A toy-robot camera stands on two hollow boots, each made as an inner and an outer half. Design the left boot's outer half, 100,000 a year. Distances are outward from the robot's centre plane, forward from its neck axis, and up from the table. The inner half meets it 18 mm out as far as 21 mm up, then the joint steps in to 14.3 mm out from 41 mm up; the halves are joined at (forward, up) -17.5, 10; 9, 10; and -1, 27. The hip's underside lies 47.6 mm up, with an opening of 6.1 x 10.2 mm centred 14.3 mm out, shared by both halves; above it a chest boss ends 5 mm forward, 52.6 mm up. A trim disc, 12.8 mm across and 1.2 mm thick, faces outward and 15° upward at 32.3 out, -10.8 forward, 17.6 up. A 0.5 mm rubber sole goes underneath. One foot may carry the whole 3 N. Stay within 40 mm of the centre plane.

The load is small, so looks and moulding decide. This half is injection moulded in ABS, opening sideways, with walls of about 2.5 mm that follow the boot's shape so that it cools evenly. Three 1.5 mm ribs stiffen the flat sole.

At the three joining points stand 4.4 mm bosses for 2 mm tapping screws. Their holes run 9 to 13.4 mm deep, deeper than the screws need, because they core the bosses down to the wall and so avoid sink marks on the visible side.

The hip stands on a small pad. Half a tenon, 3 mm wide, rises through the hip's opening; the inner half brings the rest. Above 50 mm only its front 4 mm remains, so a screw from behind can draw it against the chest's boss. The screw lies on the joint, and its head grips both halves.

The trim disc sits in a tapered recess 0.9 mm deep, within a raised rim, and is glued.

CAD program (CadQuery, mm):

```python
"""Left leg outer."""

import math
import cadquery as cq

DRAFT = 0.6
SCREW = dict(d=2.0, pilot=1.6, clear=2.3, boss=4.4)
HIP_Z, HIP_X = 47.6, 14.3
TENON, TENON_H, TENON_SEAT_Y, HIP_SCREW_Z = (6, 10), (2.4, 7.8), 1, 52.6  # its front part rises to take a screw
HIP_PAD = (13, 15)  # the pad's inner edge and length
SOLE_T = 0.5
LEG = [[(SOLE_T - 0.1, 1.8, 34.2, -32.9, 35.3, 3.5, 0), (1.3, 1, 35, -33.7, 36.1, 3.5, 0)],
       [(7.8, 1.1, 34.8, -33.4, 35.7, 3.5, -0.015)],
       [(10.5, 1.4, 34.2, -32.4, 33.6, 3.5, 0.03), (13.2, 2.1, 33.2, -30, 28.5, 3.6, 0.08), (14.8, 3, 32.2, -27, 22, 4.1, 0.105), (15.3, 3.9, 31.2, -24.6, 16.6, 5, 0.105)],
       [(17.5, 4.1, 30.8, -23.8, 16.2, 5, 0.11)],
       [(18, 3.1, 31.8, -25, 17.2, 5, 0.11)],
       [(25, 3.7, 29.9, -20, 16, 4.8, 0.06), (32, 4.4, 27.8, -15, 14.3, 4.5, 0)],
       [(34.5, 5.2, 26.8, -13.1, 11.3, 4, -0.05), (36.4, 9.5, 22.5, -10, 7.5, 3.4, -0.05)],
       [(38.2, 7.7, 23.6, -11.5, 10.4, 3, -0.05)],
       [(42.5, 8.8, 22.8, -10.8, 10.1, 3, 0), (HIP_Z - 0.25, 11, 21.8, -9.8, 9.5, 3, 0)],
       [(HIP_Z - 0.05, 13.5, 15.1, -4, 4, 3, 0)]]
LEG_ROOM = [(2, 3.6, 32.4, -31.1, 33.5, 3.6, 0), (6.5, 3.7, 32.2, -31, 33.3, 3.6, 0), (9.3, 3.8, 31.8, -29.9, 30.8, 3.8, 0.04), (11.3, 4.2, 31.2, -27.6, 26.5, 4.2, 0.08),
            (12.6, 4.6, 30.6, -24.4, 19.1, 5.5, 0.1), (14.3, 6.1, 28.9, -22.3, 14.5, 5.5, 0.11), (20.5, 6.1, 28.3, -20, 14, 5.5, 0.1), (25, 6.2, 27.3, -17, 13.5, 5.5, 0.06),
            (30.6, 6.7, 25.6, -12.9, 11.8, 5.5, 0), (33, 7.4, 24.5, -11.2, 8.5, 3.9, -0.04), (35, 11.6, 20.4, -8, 5.4, 4.3, -0.05), (37, 11.9, 20.1, -7.6, 5.2, 4.3, -0.05),
            (40, 10.7, 20.6, -8.7, 7.8, 3.3, -0.03), (46.5, 12.2, 19.4, -7.6, 7.1, 3.3, 0)]
LEG_SEAM = [(18, -20), (18, 21), (17.2, 32), (16.2, 35), (16, 38), (HIP_X, 41), (HIP_X, 80)]
KNEE = (6, 10.4, 33.5, 38.3)  # width, front, from and to height
DISC_AT, DISC_D, DISC_T, DISC_LEAN = (32.3, -10.8, 17.6), 12.6, 1.2, 15
LEG_SCREWS, LEG_PILOTS = [(-17.5, 10), (9, 10), (-1, 27)], (12.4, 13.4, 9)  # the pilots core their bosses down to the wall
LEG_WALL, BOOT_RIBS = 2.5, (-9, 0, 22)


def ease(t):
    t = min(max(t, 0), 1)
    return t * t * (3 - 2 * t)


def evenly(rows, count):
    """Rows at even steps, on curves that pass through the given ones and never overshoot them."""
    run = [0]
    for a, b in zip(rows, rows[1:]):
        run.append(run[-1] + math.hypot(b[0] - a[0], max(abs(v - u) for u, v in zip(a[1:5], b[1:5]))))
    rates = [[(v - u) / (t - s) for u, v in zip(a, b)] for a, b, s, t in zip(rows, rows[1:], run, run[1:])]
    slopes = [rates[0], *([2 * p * q / (p + q) if p * q > 0 else 0 for p, q in zip(a, b)] for a, b in zip(rates, rates[1:])), rates[-1]]
    out = []
    for i in range(count):
        s = run[-1] * i / (count - 1)
        k = min(sum(r <= s for r in run), len(rates)) - 1
        h = run[k + 1] - run[k]
        t = (s - run[k]) / h
        out.append([a + (b - a) * ease(t) + h * t * (1 - t) * ((1 - t) * p - t * q) for a, b, p, q in zip(rows[k], rows[k + 1], slopes[k], slopes[k + 1])])
    return out


def section(row, count):
    """The closed outline of one row: a superellipse, rounded a little more for draft."""
    height, x0, x1, y0, y1, n, slope = row
    points = []
    for k in range(count):
        turn = math.tau * k / count
        c, s = -math.cos(turn), -math.sin(turn)
        r = 0.9 * (abs(c) ** n + abs(s) ** n) ** (-1 / n) + 0.1
        y = (y0 + y1) / 2 + (y1 - y0) / 2 * r * s
        points.append(cq.Vector((x0 + x1) / 2 + (x1 - x0) / 2 * r * c, y, height + slope * y))
    edge = cq.Edge.makeSpline(points, periodic=True, parameters=list(range(count + 1)))
    return cq.Wire.assembleEdges([edge])


def hull(rows, steps=12, count=32):
    """A smooth solid through rows."""
    return cq.Solid.makeLoft([section(row, count) for row in evenly(rows, steps)])


def creased_hull(parts, count=40):
    """A solid through lists of rows, each of which goes on from the last row before it."""
    lists = [parts[0], *([a[-1], *b] for a, b in zip(parts, parts[1:]))]
    lofts = [hull(rows, steps=2 if len(rows) == 2 else 2 * len(rows), count=count) for rows in lists]
    sides = [face for loft in lofts for face in loft.Faces() if face.geomType() != "PLANE"]
    caps = [cq.Face.makeFromWires(section(row, count)) for row in (parts[0][0], parts[-1][-1])]
    return cq.Solid.makeSolid(cq.Shell.makeShell(sides + caps)).fix()


LEAN = math.tan(math.radians(DRAFT))


def across_x(x, y, z):
    """A place whose z points along x."""
    return cq.Location(cq.Plane((x, y, z), (0, 1, 0), (1, 0, 0)))


def post(d, length):
    """A round boss or well that widens from its tip by the draft."""
    return cq.Solid.makeCone(d / 2, d / 2 + LEAN * length, length)


def rib(width, height, length, tip):
    """A rib along x that widens from its tip by the draft."""
    grow = LEAN * length
    return cq.Workplane(cq.Plane(tip, (0, -1, 0), (0, 0, 1))).wedge(
        width, length, height, -grow, -grow, width + grow, height + grow, centered=(True, False, True)
    )


def pilot(screw, depth):
    """The hole that a tapping screw cuts its thread in, with a lead-in."""
    mouth = screw["pilot"] / 2 + 0.03
    return (
        cq.Solid.makeCone(mouth, mouth - LEAN * depth, depth),
        cq.Solid.makeCone(screw["d"] / 2 + 0.1, screw["pilot"] / 2, 0.3),
    )


def between(low, high, x):
    """All between two heights; it narrows for draft on both sides of x."""
    outline = mirrored([(0, low), (50, low + 50 * LEAN), (50, high - 50 * LEAN), (0, high)])
    return cq.Workplane("XZ", origin=(x, 0, 0)).polyline(outline).close().extrude(60, both=True)


def mirrored(points):
    """A half outline, completed across x = 0."""
    return [*points, *((-x, z) for x, z in reversed(points) if x)]


DISC_PLACE = cq.Location(DISC_AT, (0, 1, 0), 90 - DISC_LEAN)
DISC_SEAT = DISC_PLACE * cq.Location((0, 0, 0.3 - DISC_T))


def seam_x(z):
    (x0, z0), (x1, z1) = next(pair for pair in zip(LEG_SEAM, LEG_SEAM[1:]) if pair[1][1] > z)
    return x0 + (x1 - x0) * (z - z0) / (z1 - z0)


def beside_seam():
    """All that lies on the outer side of a leg's seam."""
    outline = [*LEG_SEAM, (18 + 50, LEG_SEAM[-1][1]), (18 + 50, LEG_SEAM[0][1])]
    return cq.Workplane("XZ").polyline(outline).close().extrude(70, both=True)


def tenon():
    """It passes through the hip's floor, and a screw draws it against a boss of the chest"""
    seat = cq.Workplane("XY", origin=(HIP_X, TENON_SEAT_Y - TENON[1] / 2, HIP_Z + TENON_H[0])).box(
        *TENON, TENON_H[1], centered=(True, True, False)
    )
    hole = (
        cq.Workplane("XZ", origin=(HIP_X, TENON_SEAT_Y, HIP_SCREW_Z))
        .circle(SCREW["clear"] / 2)
        .extrude(-TENON[1])
    )
    return (
        cq.Workplane("XY", origin=(HIP_X, 0, HIP_Z - 0.6))
        .rect(*TENON)
        .extrude(TENON_H[1] + 0.6)
        .edges("|Z")
        .chamfer(0.5)
        .cut(seat)
        .cut(hole)
    )


def leg_skin():
    width, front, low, high = KNEE
    knee = (
        cq.Workplane("XY", origin=(seam_x(36), front, low))
        .polyline(mirrored([(width / 2, -3.6), (width / 2, -0.8), (width / 6 + 0.2, -0.7), (width / 6, -0.2)]))
        .close()
        .extrude(high - low)
    )
    disc_base = cq.Solid.makeCone(DISC_D / 2 + 2.2, DISC_D / 2 + 1, 3).moved(DISC_PLACE * cq.Location((0, 0, -3)))
    disc_room = cq.Solid.makeCone(DISC_D / 2 - 0.1, DISC_D / 2 + 0.45, 1.8).moved(DISC_SEAT)
    # the pad that the hip stands on follows its draft
    pad = (
        cq.Workplane("YZ", origin=(HIP_PAD[0], 0, HIP_Z))
        .polyline(mirrored([(HIP_PAD[1] / 2, -0.6), (HIP_PAD[1] / 2, LEAN * HIP_PAD[1] / 2), (0, 0)]))
        .close()
        .extrude(HIP_X + TENON[0] / 2 - HIP_PAD[0])
    )
    return (
        cq.Workplane(obj=creased_hull(LEG))
        .intersect(between(SOLE_T, 60, seam_x(0)))
        .union(knee)
        .union(cq.Workplane(obj=disc_base))
        .cut(cq.Workplane(obj=disc_room))
        .union(pad)
        .union(tenon())
    )


def leg_room():
    """The room in the outer half, round its screw bosses and the ribs on its sole"""
    floor = SOLE_T + LEG_WALL
    room = (
        cq.Workplane(obj=hull(LEG_ROOM, steps=24))
        .intersect(between(floor, 60, seam_x(0)))
        .intersect(between(0, HIP_Z - LEG_WALL, HIP_X))
    )
    for y, z in LEG_SCREWS:
        room = room.cut(cq.Workplane(obj=post(SCREW["boss"], 18).moved(across_x(seam_x(z) - 1, y, z))))
    for y in BOOT_RIBS:
        room = room.cut(rib(1.5, 6, 16, (seam_x(0) + 0.5, y, floor + 2)))
    return room


def make_right_leg_outer():
    half = leg_skin().intersect(beside_seam()).cut(leg_room())
    for (y, z), depth in zip(LEG_SCREWS, LEG_PILOTS):
        for cone in pilot(SCREW, depth):
            half = half.cut(cq.Workplane(obj=cone.moved(across_x(seam_x(z) - 0.1, y, z))))
    return half


right = make_right_leg_outer()

result = right.mirror("YZ")
```
